We need the soft outer part of a cruiser skateboard's wheel, and it should look like nobody else's from the side. It goes round a nylon core for good. Measured from the wheel's middle plane, the core's hub is 24 mm long and 26.5 mm across at its thickest. It has a central flange, 47 mm across and 2.5 mm thick, with eight 4 mm holes on a 37 mm circle. Leave the bearing seats at both ends open.

For ground clearance the wheel must be at least 64 mm across, and the deck allows no more than 80. On the inboard side, the axle carrier stays under 23 mm thick until 55 mm from the middle plane, where it starts to widen. The wheel has to roll without bumping on rough pavement, and take 2 kN off a kerb. 800 a year.

A wheel can look odd and still roll true if only its sides change. So the radius is constant at 35 mm, while the 44 mm wide tread weaves 4 mm to either side, three times a turn. The faces follow, which gives wavy sides and a reach of 26 mm from the middle plane, well short of where the carrier widens.

The material is white polyurethane rubber, 78A, soft enough for rough pavement. A weighed charge is cured round the core, and flows through the flange's eight holes, so the tread is locked as well as bonded.

Two V-shaped grooves, about 7 mm wide at the surface and 2.4 mm deep, part the surface into three bands. Their flanks slope and their edges are rounded, so that the mould's slides can draw. The faces dish in to a 36 mm hub, as long as the core, which keeps the bearings within reach.

The model, in FreeCAD:

```python
"""Tread."""

import FreeCAD as App
import Part
from FreeCAD import Vector
from math import cos, radians, sin, tan

WHEEL_D, WAVES, WAVE, LIP_R = 70, 3, 4, 4
WHEEL_W, LIP_W = 44, 8
GROOVE_W, GROOVE_DEPTH, GROOVE_R, BAND_R = 5, 3, 1, 2
HUB_D = 36
CORE_D, CORE_DRAFT, CORE_R = 26.5, 1, 0.8
CORE_FLANGE_D, CORE_FLANGE_T, LOCK_D, LOCK_CIRCLE, LOCKS = 47, 2.5, 4, 37, 8  # the tread locks through these holes
SPACER_L = 10
BEARING_W = 7
CORE_L = SPACER_L + 2 * BEARING_W
AXIS = Vector(0, 0, 1)


def rounded(corners):
    """The outline through corners (x, y, radius)."""
    points = [Vector(x, 0, y) for x, y, _ in corners]
    bends = []
    for i, (_, _, radius) in enumerate(corners):
        point = points[i]
        back = (points[i - 1] - point).normalize()
        ahead = (points[(i + 1) % len(points)] - point).normalize()
        half = back.getAngle(ahead) / 2
        reach = radius / tan(half)
        middle = point + (back + ahead).normalize() * (radius / sin(half) - radius)
        bends.append((point + back * reach, middle, point + ahead * reach))
    edges = []
    for i, (start, middle, end) in enumerate(bends):
        if corners[i][2]:
            edges.append(Part.Arc(start, middle, end).toShape())
        edges.append(Part.LineSegment(end, bends[(i + 1) % len(bends)][0]).toShape())
    return Part.Wire(edges)


def core_moulding():
    lock = Part.makeCylinder(LOCK_D / 2, 2 * CORE_FLANGE_T, Vector(LOCK_CIRCLE / 2, 0, -CORE_FLANGE_T))
    locks = [lock.rotated(Vector(), AXIS, (i + 0.5) * 360 / LOCKS) for i in range(LOCKS)]
    end_r = CORE_D / 2 - CORE_L / 2 * tan(radians(CORE_DRAFT))
    flange = Part.makeCylinder(CORE_FLANGE_D / 2, CORE_FLANGE_T, Vector(0, 0, -CORE_FLANGE_T / 2))
    core = flange.multiFuse([
        Part.makeCone(CORE_D / 2, end_r, CORE_L / 2, Vector(), side) for side in (AXIS, -AXIS)
    ])
    # where the flange meets the drafted barrel
    roots = [
        edge for edge in core.Edges
        if isinstance(edge.Curve, Part.Circle)
        and abs(abs(edge.Curve.Center.z) - CORE_FLANGE_T / 2) < 1e-6
        and edge.Curve.Radius < CORE_D / 2
    ]
    return core.makeFillet(CORE_R, roots).cut(locks)


def tread_section(angle):
    """Three bands, shifted along the axle by the wave, on a dish that runs into the hub."""
    r, groove, shift = WHEEL_D / 2, WHEEL_W / 6, WAVE * cos(radians(WAVES * angle))
    half = [(r, groove - GROOVE_W / 2, BAND_R), (r - GROOVE_DEPTH, groove, GROOVE_R), (r, groove + GROOVE_W / 2, BAND_R),
            (r, WHEEL_W / 2, LIP_R), (r - LIP_W, WHEEL_W / 2, LIP_R)]
    bands = [(x, side * z + shift, radius) for side in (-1, 1) for x, z, radius in half[::side]]
    root_r, root_z = HUB_D / 2 - 2, CORE_L / 2 - 0.5
    return rounded([(root_r, -root_z, 0), *bands, (root_r, root_z, 0)]).rotated(Vector(), AXIS, angle)


def wheel_body():
    sections = [tread_section(angle) for angle in range(0, 360 // WAVES + 1, 10)]
    wave = Part.makeLoft(sections, True, False, False, 8)
    turned = [wave.rotated(Vector(), AXIS, i * 360 / WAVES) for i in range(1, WAVES)]
    hub = Part.makeCylinder(HUB_D / 2, CORE_L, Vector(0, 0, -CORE_L / 2))
    return wave.multiFuse(turned).fuse(hub)


result = wheel_body().cut(core_moulding())
Part.show(result)
```
